The tail of a spraying drone houses its main power board. This cover closes the top, and the battery pack lifts out past it. Datum: frame centre; X across, Y aft, Z up from the beams' axis.

- Below: from Y 376 aft, a shell whose rim carries foam, to be squeezed at Z 30. Ahead of it lies the frame's flat top, also at Z 30: a beam along each side, from X ±165 to ±195, and a crossbeam from Y 345 to 375. Screw heads stand 3 mm proud of that top at X ±180, Y 236 and 254, and at X ±150, Y 353.5 and 366.5. The tail's outline runs from (±193, 222) to (±193, 398) and (±75, 468).
- Fixings: M4 threads in the frame at X ±172, Y 311 and 365, Z 30.
- Pack: 240 mm wide, its back at Y 296 where Z is 30; it stands, and lifts out, leaning 11° forward. Behind it a plug housing 132 mm wide reaches Y 369, from about Z 67 up.
- Busbars and their terminal block stand at Y 370 to 383, within X ±26.5 and below Z 52. Round the block, foam 6.5 mm thick is glued to a face at Y 375, for the cover's wall to squeeze. It reaches X ±50 and Z 62, and X ±66 below Z 34.
- Wiring under the cover reaches Z 52.
- Sun, chemicals, daily hosing.
- Removed for service with one hand tool.
- 3,000 a year.

This is a thin shell with a fitted outline, so it is injection-moulded in PC-ABS, which is tough and moulds cleanly at a 2.5 mm wall. Plain PC-ABS turns brittle in the sun, so the grade must be UV-stabilised. Solvents in some spray chemicals can crack it where it is stressed, as under the screw heads: screwed-down samples must be wetted with the chemicals in use before the mould is cut.

The rim is flat at Z 30 and follows the shell's, so the foam is squeezed evenly. The outer walls lean inward by 3 to 16°, which sheds water and releases the mould.

The front is cut back in two steps. One bay is 250 mm wide and reaches Y 300, for the pack. The other is 152 mm wide and reaches Y 379, for the plug housing. At the rim the pack has about 4 to 5 mm round it, and the housing has about 10. A notch 3 mm higher than the busbars lets them through the wall, which presses on the foam round them and so closes the notch.

The roof stands well above the frame threads. Four deep wells take the screw heads down to a 2.5 mm floor at the rim, so short M4 screws clamp on metal and the tall cover is not squeezed. A raised lip runs round the plug bay.

Ahead of the crossbeam the cover's underside is open between each side beam and the pack bay's wall, about 37 mm wide and 120 mm long, widening to about 86 mm over the last 42 mm, behind that bay. Hose water that comes up there would run aft over the crossbeam to the power board. So on each side a dam, moulded in one with the cover, hangs from the roof to 1.4 mm above the crossbeam and reaches from the plug bay's wall to the outer wall. The wiring comes through the crossbeam, not over it, so the dam needs no opening.

The dam stands at Y 360, between the crossbeam's two screw heads, which are 9.5 mm wide and leave 3.5 mm, and it runs into the rear screw's boss. Under it, closed-cell foam 3 mm wide and 2 mm thick is glued to the frame's top, and the dam squeezes it by 0.6 mm, or 30%. The foam is in two lengths, about 89 and 14 mm, with ends cut aslant to meet the round boss, which must still stand on metal. With half a degree of draft on each face, the dam grows from 1.5 mm at its foot to about 2.5 mm at the roof. That is as thick as the roof itself, so a faint sink line will show on top.

The part in FreeCAD (millimetres):

```python
"""Tail cover."""

import math

import FreeCAD as App
import Part
from FreeCAD import Vector

BEAM_W = 30
BEAM_H = 60
BEAM_X = 180
CROSS_Y = 360
END_Y = CROSS_Y + BEAM_W / 2
TOP = BEAM_H / 2
CLEAR = {3: 3.4, 4: 4.5, 5: 5.5, 6: 6.6, 8: 8.4}
CAST_R = 1.5
CORE_DRAFT = 2
WALL = 2.5
LEG_Y = (-338, 302)
BATTERY_W = 240
TAIL_RIM = [(193, 222), (193, 398), (75, 468)]
COVER_R = 9
CREASE_R = 4
BOSS_FILLET = 0.8
TAIL_LIP = 3
LIP_W = 14
BATTERY_BAY = (BATTERY_W / 2 + 5, 300)
PLUG_BAY = (76, 379)
TAIL_SCREWS = [(s * (BEAM_X - 8), -LEG_Y[0] + y) for s in (-1, 1) for y in (-27, 27)]
BUSBAR_TOP = 52
DAM_FOOT, DAM_DRAFT, DAM_GAP = 1.5, 0.5, 1.4  # the dams' thickness at the foot, their draft, and the room under them for squeezed foam


def sin(degrees):
    return math.sin(math.radians(degrees))


def cos(degrees):
    return math.cos(math.radians(degrees))


def tan(degrees):
    return math.tan(math.radians(degrees))


def corner(before, point, after, radius):
    """Start, middle and end of the arc that rounds a corner."""
    a, b = (before - point).normalize(), (after - point).normalize()
    half = math.degrees(a.getAngle(b)) / 2
    return point + a * (radius / tan(half)), point + (a + b).normalize() * (radius / sin(half) - radius), point + b * (radius / tan(half))


def rounded_line(points):
    """Closed line through (x, y) or (x, y, corner radius)."""
    spots, edges = [Vector(p[0], p[1], 0) for p in points], []
    runs = [corner(spots[k - 1], spots[k], spots[(k + 1) % len(spots)], p[2]) if len(p) > 2 else (spots[k],) for k, p in enumerate(points)]
    for k, run in enumerate(runs):
        if (run[0] - runs[k - 1][-1]).Length > 1e-6:
            edges.append(Part.LineSegment(runs[k - 1][-1], run[0]).toShape())
        if len(run) > 1:
            edges.append(Part.Arc(*run).toShape())
    return Part.Wire(edges)


def both_sides(points):
    return [*points, *[(-p[0], *p[1:]) for p in reversed(points)]]


def facet(point, heading, rise):
    """A plane through the point; its normal is the placement's Z."""
    normal = Vector(cos(heading) * cos(rise), sin(heading) * cos(rise), sin(rise))
    return App.Placement(Vector(*point), App.Rotation(Vector(0, 0, 1), normal))


def faceted(facets, radius, inset=0.0):
    """The body inside these facets and their mirror images, with all edges rounded; inset gives the room inside a wall."""
    planes = list(facets)
    for plane in facets:
        point, normal = plane.Base, plane.Rotation.multVec(Vector(0, 0, 1))
        if abs(normal.x) > 1e-6:
            planes.append(App.Placement(Vector(-point.x, point.y, point.z), App.Rotation(Vector(0, 0, 1), Vector(-normal.x, normal.y, normal.z))))
    body = Part.makeBox(1000, 1000, 1000, Vector(-500, -500, -500))
    half_space = Part.makeBox(4000, 4000, 4000, Vector(-2000, -2000, -radius))
    for plane in planes:
        body = body.cut(half_space.transformed(plane.toMatrix()))
    return body.Solids[0].makeOffsetShape(radius - inset, 1e-4)


def fillet_joint(shape, parts, radius):
    """Round the edges where the parts meet, which are on no edge of the parts themselves."""
    old = Part.makeCompound([e for part in parts for e in part.Edges if not e.Degenerated])
    joint = []
    for e in shape.Edges:
        if e.Degenerated:
            continue
        middle = e.valueAt((e.FirstParameter + e.LastParameter) / 2)
        if old.distToShape(Part.Vertex(middle))[0] > 1e-4:
            joint.append(e)
    return shape.makeFillet(radius, joint)


def screw_wells(body, seats, high):
    """Bosses under a cover's roof, and the wells in which the screws' heads sink."""
    bosses = [Part.makeCone(6.6, 6.6 + high * tan(1), high, seat).common(body) for seat in seats]
    points = [
        (0, 0),
        (CLEAR[4] / 2, 0),
        (CLEAR[4] / 2, WALL),
        (4.6 - BOSS_FILLET, WALL),
        (4.6 + BOSS_FILLET * sin(1), WALL + BOSS_FILLET * cos(1)),
        (4.6 + high * tan(1), WALL + high),
        (0, WALL + high),
        (0, 0),
    ]
    profile = Part.Face(Part.makePolygon([Vector(r, 0, z) for r, z in points]))
    well = profile.revolve(Vector(0, 0, 0), Vector(0, 0, 1), 360)
    return bosses, [well.translated(seat) for seat in seats]


def notch(half, high, start, length):
    """An opening in a cover's rim, along the frame."""
    wire = rounded_line(both_sides([(half, high, 3), (half + 2, TOP - 3)]))
    wire = wire.rotated(Vector(0, 0, 0), Vector(1, 0, 0), 90).translated(Vector(0, start, 0))
    return Part.Face(wire).extrude(Vector(0, length, 0))


def busbar_notch():
    return notch(28, BUSBAR_TOP + 3, END_Y, 15)


def tail_walls(leans):
    """The tail's side, corner and rear facets, along the frame."""
    rim = TAIL_RIM + [(-TAIL_RIM[2][0], TAIL_RIM[2][1])]
    return [facet((*a, TOP), math.degrees(math.atan2(a[0] - b[0], b[1] - a[1])), lean) for a, b, lean in zip(rim, rim[1:], leans)]


def bay_outline(z, inset):
    """The bays' outline at that height; they widen upwards by their draft."""
    grow = inset + (z - TOP) * tan(CORE_DRAFT)
    radius = COVER_R + 3
    wire = rounded_line(both_sides([
        (BATTERY_BAY[0] + grow, 100 - grow, radius + grow),
        (BATTERY_BAY[0] + grow, BATTERY_BAY[1] + grow, radius + grow),
        (PLUG_BAY[0] + grow, BATTERY_BAY[1] + grow, radius - grow),
        (PLUG_BAY[0] + grow, PLUG_BAY[1] + grow, radius + grow),
    ]))
    return wire.translated(Vector(0, 0, z))


def tail_cover_body(inset=0.0):
    roof = [facet((0, 222, 100), 90, 86), facet((0, 400, 88), 90, 74)]
    facets = tail_walls((4, 14, 16)) + [facet((0, TAIL_RIM[0][1], TOP), -90, 3), *roof, facet((188, 300, 82), 8, 55), facet((0, 0, 0), 0, -90)]
    crest = (PLUG_BAY[0] + LIP_W, PLUG_BAY[1] + LIP_W, 90)
    lip_top = roof[0] * App.Placement(Vector(0, 0, TAIL_LIP), App.Rotation())
    lip = [facet(crest, 0, 45), facet(crest, 90, 45), lip_top, facet((0, 280, 0), -90, 0), facet((0, 0, 68), 0, -90)]
    # for the battery and for its plug
    bays = Part.makeLoft([bay_outline(-TOP, inset), bay_outline(4 * TOP, inset)], True, True)
    parts = [faceted(facets, COVER_R, inset), faceted(lip, COVER_R, inset)]
    body = fillet_joint(parts[0].fuse(parts[1]), parts, CAST_R + inset)
    return fillet_joint(body.cut(bays), [body, bays], CREASE_R - inset)


def dams(body):
    """A wall under the roof on each side, which keeps hose water from running aft over the crossbeam. It passes between the crossbeam's screw heads."""
    low, high, foot = TOP + DAM_GAP, 4 * TOP, DAM_FOOT / 2
    root = foot + (high - low) * tan(DAM_DRAFT)
    points = [(CROSS_Y - foot, low), (CROSS_Y + foot, low), (CROSS_Y + root, high), (CROSS_Y - root, high), (CROSS_Y - foot, low)]
    profile = Part.Face(Part.makePolygon([Vector(-2 * BEAM_X, y, z) for y, z in points]))
    return profile.extrude(Vector(4 * BEAM_X, 0, 0)).common(body)


mid_wall = tail_cover_body(WALL / 2)
bosses, wells = screw_wells(mid_wall, [Vector(*p, TOP) for p in TAIL_SCREWS], 75)

below = Part.makeBox(1000, 1000, 100, Vector(-500, 0, TOP - 100))
cover = tail_cover_body().cut(below).cut(tail_cover_body(WALL))
cover = fillet_joint(cover.fuse(bosses), [cover, *bosses], BOSS_FILLET)
cover = cover.fuse(dams(mid_wall).Solids)
cover = cover.cut(wells)
cover = cover.cut(busbar_notch())

result = cover
Part.show(result)
```
